- Job: one sheet of the stator core in a 750 W servo motor. The stack is 42 mm long and has 12 teeth, facing a ten-pole magnet rotor at 3,000 rpm (250 Hz).
- Rotor: 43.0 mm outside; keep about 0.5 mm of air all round.
- Housing: aluminium, bored 72.00 mm. It must still grip the stack at 90 °C and take 7.16 N m peak torque.
- Coils: each tooth carries 36 turns of 0.8 mm enamelled wire over a 0.2 mm liner. Neighbouring coils stay about 1 mm apart.
- End insulators: two pegs press into each tooth's centreline, at radii 33.5 and 23.1 mm from the motor's axis. They taper over 2 mm, from 1.44 to 1.56 mm and from 1.14 to 1.26 mm in diameter.
- The press delivers one piece a stroke.
- Needed: 1,200,000 a year.

At 250 Hz, thin sheet keeps the iron loss down, so I take 0.35 mm M270-35A, stamped in a progressive die; 120 sheets make 42 mm.

Winding through closed slots would waste room. The yoke is therefore sheared behind every slot, out to a 0.6 mm hole near the rim. A tie of about 0.4 mm keeps the sheet whole for stacking. The welded stack is then broken into twelve teeth, wound and closed again. A groove of 0.7 mm radius at each tooth's back takes its weld.

The teeth are 5.8 mm wide and the slot floors stand square to them, so wire layers lie flat. A slot has about 78 mm² for 36 mm² of copper. Its mouth is 2 mm.

The bore is 44 mm, for the 0.5 mm of air. The outside is 72.09 mm: aluminium outgrows steel by about 0.05 mm at 90 °C, and the rest still grips. Peg holes are 1.5 and 1.2 mm, so the tapered pegs jam.

The part in CadQuery (millimetres):

```python
"""Stator lamination. Twelve T segments, which the die shears apart but for a tie at the rim. The welded stack is broken into its teeth,
these are wound singly, and the housing closes them again. The sheared cuts have no width."""

import math
import cadquery as cq

STATOR_D = 72
STATOR_BORE = 44
SHEET = 0.35
TEETH, TOOTH_W, TIP_BACK, YOKE, SLOT_MOUTH, SLOT_R = 12, 5.8, 23, 31.8, 2, 0.5
TOOTH_HALF = 180 / TEETH
PEGS = [(33.5, 1.5), (23.1, 1.2)]
WELD_R = 0.7
CUT_TIE = 0.4
CUT_HOLE = 0.6
SHRINK = 0.09  # the stack is this much larger than its seat; half of that is left at 90 C


def tan(degrees):
    return math.tan(math.radians(degrees))


CUT_HOLE_AT = STATOR_D / 2 - CUT_TIE - CUT_HOLE / 2


def slot_side(t_tip):
    """Corners of a slot, which lies along +x: behind a tooth's tip, up its flank, across the yoke, and back along the next tooth."""
    on_tooth = [(TIP_BACK, t_tip), (TIP_BACK, TOOTH_W / 2), (YOKE, TOOTH_W / 2), (YOKE, YOKE * tan(TOOTH_HALF))]
    c, s = math.cos(math.radians(TOOTH_HALF)), math.sin(math.radians(TOOTH_HALF))
    side = [(x * c + y * s, y * c - x * s) for x, y in on_tooth]
    return side + [(x, -y) for x, y in side[-2:0:-1]]


def stator_slot():
    mouth = cq.Workplane("XY").center(TIP_BACK, 0).rect(4, SLOT_MOUTH).extrude(SHEET)
    return (
        cq.Workplane("XY")
        .polyline(slot_side(TIP_BACK * tan(TOOTH_HALF)))
        .close()
        .extrude(SHEET)
        .edges("|Z")
        .fillet(SLOT_R)
        .union(mouth)
    )


sheet = cq.Workplane("XY").circle((STATOR_D + SHRINK) / 2).circle(STATOR_BORE / 2).extrude(SHEET)

slot = stator_slot()
for i in range(TEETH):
    sheet = sheet.cut(slot.rotate((0, 0, 0), (0, 0, 1), i * 360 / TEETH))

for radius, hole in PEGS:
    sheet = sheet.polarArray(radius, TOOTH_HALF, 360, TEETH).circle(hole / 2).cutThruAll()

sheet = sheet.polarArray(CUT_HOLE_AT, 0, 360, TEETH).circle(CUT_HOLE / 2).cutThruAll()

# a groove for each segment's weld
sheet = sheet.polarArray(STATOR_D / 2, TOOTH_HALF, 360, TEETH).circle(WELD_R).cutThruAll()

result = sheet
```
